- Holds a drone's battery socket, which the user unplugs by pulling forward with 60 N.
- Datum: top of the hub's floor plate, and the plane of the socket's front mounting face. Forward is the way that the plug leaves.
- Socket: centre 16 mm above the floor. Body 21 wide x 10 high; behind the mounting plane a flange of 40 x 14 mm, with M3 nuts moulded in 32 mm apart.
- Floor: two M3 holes on the socket's centre line; they lie 9 and 18 mm behind the front face of this piece.
- The plug is gripped by fingers on both sides.
- 1,000 a year.

A floor below and a socket facing forward make an L: one laser-cut blank of 1.9 mm 5052-H32 with a single bend. This alloy takes an inside radius of one thickness.

The socket's flange sits behind the upright, so pulling the plug presses it against the metal and the two small screws only locate it. A window of 21.4 x 10.4 mm lets the body through with 0.2 mm all round.

The 60 N pull at 16 mm height bends the foot's root: 60 x 16 / 10.8 mm³ = 89 MPa, about half of yield. The foot is therefore 18 mm wide and runs 23 mm back under both floor screws, which resist the tipping.

The upright widens from 18 to 40 mm only where the flange needs it and ends at 25 mm. The free corners have 2 mm radii, since fingers reach past them.

The part in FreeCAD (millimetres):

```python
"""Socket bracket. z is the height above the floor; x runs backward from the upright's front face, which lies 1.9 mm ahead of the socket's mounting face."""

import FreeCAD as App
import Part
from FreeCAD import Vector

M3_CLEAR = 3.2
MOUNT_T = 1.9
XT90 = (20, 21, 10)
XT90_UP = 16
XT90_FLANGE, XT90_SCREWS = (4, 40, 14), 32  # the panel type
BRACKET_T, BRACKET_H, BRACKET_FOOT, BRACKET_SCREWS, BRACKET_CORNER = MOUNT_T, 25, (23, 18), (9, 18), 2


def bracket_upright():
    """The bracket's face above its bend: a window for the socket between its two screws."""
    low, neck, wide = 2 * BRACKET_T, BRACKET_FOOT[1] / 2, XT90_FLANGE[1] / 2
    side = [(low, neck), (low + 1, neck), (XT90_UP - XT90_FLANGE[2] / 2, wide), (BRACKET_H, wide)]
    points = [Vector(0, y, z) for z, y in side] + [Vector(0, -y, z) for z, y in side[::-1]]
    upright = Part.Face(Part.makePolygon(points + points[:1])).extrude(Vector(BRACKET_T, 0, 0))
    corners = [e for e in upright.Edges
               if abs(e.CenterOfMass.x - BRACKET_T / 2) < 1e-6 and abs(e.CenterOfMass.y) > neck + 1]
    upright = upright.makeFillet(BRACKET_CORNER, corners)

    height, width = XT90[2] + 0.4, XT90[1] + 0.4
    window = Part.makeBox(BRACKET_T, width, height, Vector(0, -width / 2, XT90_UP - height / 2))
    window = window.makeFillet(1, [e for e in window.Edges if abs(e.CenterOfMass.x - BRACKET_T / 2) < 1e-6])
    screws = [Part.makeCylinder(M3_CLEAR / 2, BRACKET_T, Vector(0, y, XT90_UP), Vector(1, 0, 0))
              for y in (-XT90_SCREWS / 2, XT90_SCREWS / 2)]
    return upright.cut([window] + screws)


def bracket_foot():
    length, width = BRACKET_FOOT
    foot = Part.makeBox(length - 2 * BRACKET_T, width, BRACKET_T, Vector(2 * BRACKET_T, -width / 2, 0))
    corners = [e for e in foot.Edges
               if abs(e.CenterOfMass.z - BRACKET_T / 2) < 1e-6 and abs(e.CenterOfMass.x - length) < 1e-6]
    foot = foot.makeFillet(BRACKET_CORNER, corners)
    return foot.cut([Part.makeCylinder(M3_CLEAR / 2, BRACKET_T, Vector(x, 0, 0)) for x in BRACKET_SCREWS])


def bracket_bend():
    """The bend, at a radius of one thickness."""
    x, y = 2 * BRACKET_T, BRACKET_FOOT[1] / 2
    points = [Vector(x, -y, 0), Vector(x, -y, BRACKET_T), Vector(x, y, BRACKET_T), Vector(x, y, 0)]
    end = Part.Face(Part.makePolygon(points + points[:1]))
    return end.revolve(Vector(x, 0, 2 * BRACKET_T), Vector(0, 1, 0), 90)


upright, foot = bracket_upright(), bracket_foot()
bracket = foot.multiFuse([bracket_bend(), upright]).removeSplitter()

result = bracket
Part.show(result)
```
